At the lowest point of a 10-litre spray tank, the liquid leaves through a neck closed by a screw cap. Please design the neck. Heights are from the sump's flat end face, positive away from the tank, in mm.

- Tank: HDPE, 3 thick. The end face is 36 across with a 25 hole. The joint must be permanent and tight.
- Cap: inside thread 36 × 3, from 4.6 downward. Its gasket, 36 outside and 24 inside, seals on the neck's end at 17.
- Strainer: 20 across, reaching up into the tank. Its collar, 25 across and 2 thick, is held up at 3 by the cap, and the strainer must drop out when the cap is off.

Farm chemicals stand in it all day, and the cap is opened by hand for cleaning. 3,000 a year.

A permanent, tight joint to an HDPE tank means a weld, so the neck is HDPE too. It is round, which suits spin welding. A spigot, 25 mm across and 4 mm long, centres it in the tank's hole, and the flat ring round that, out to 36 mm, gives about 530 mm² of weld.

The neck is injection moulded, then turned and threaded on a lathe. That gives the cap a clean thread without a split mould's parting line across it.

The bore is 27 mm at the mouth, so the strainer's collar passes. At 3 mm it steps down to just over 20 mm, and the cap holds the collar up against that step. About 2.7 mm of wall remains under the thread. The end face is left flat and wide enough for the gasket, with a 1 mm chamfer outside to start the cap.

CAD program (build123d, mm):

```python
"""Outlet neck."""

from build123d import *

OUTLET_D = 36
SUMP_Z = -120
OUTLET_END = -137
OUTLET_HOLE = 25
OUTLET_BORE = 27


def outline(points, radius=0):
    if sum(a[0] * b[1] - a[1] * b[0] for a, b in zip(points, [*points[1:], points[0]])) < 0:
        points = points[::-1]
    with BuildSketch(mode=Mode.PRIVATE) as sketch:
        Polygon(*points, align=None)
        if radius:
            fillet(sketch.vertices(), radius)
    return sketch.sketch


def turned(profile, along=Axis.Z, mode=Mode.ADD):
    """Revolves (radius, station) points about Z or X."""
    section = Plane.XZ * outline(profile if along == Axis.Z else [(s, r) for r, s in profile])
    return revolve(section, along, mode=mode)


SPIGOT_L, NECK_FLANGE, STRAINER_D = 4, 3, 20

r, bore, spigot, high = OUTLET_D / 2, OUTLET_BORE / 2, OUTLET_HOLE / 2, SUMP_Z - OUTLET_END
with BuildPart() as neck:
    turned([(STRAINER_D / 2 + 0.2, -SPIGOT_L), (spigot - 0.3, -SPIGOT_L), (spigot, 0), (r, 0), (r, high - 1), (r - 1, high), (bore, high), (bore - 0.2, NECK_FLANGE),
            (STRAINER_D / 2 + 0.3, NECK_FLANGE)])

result = neck.part
```
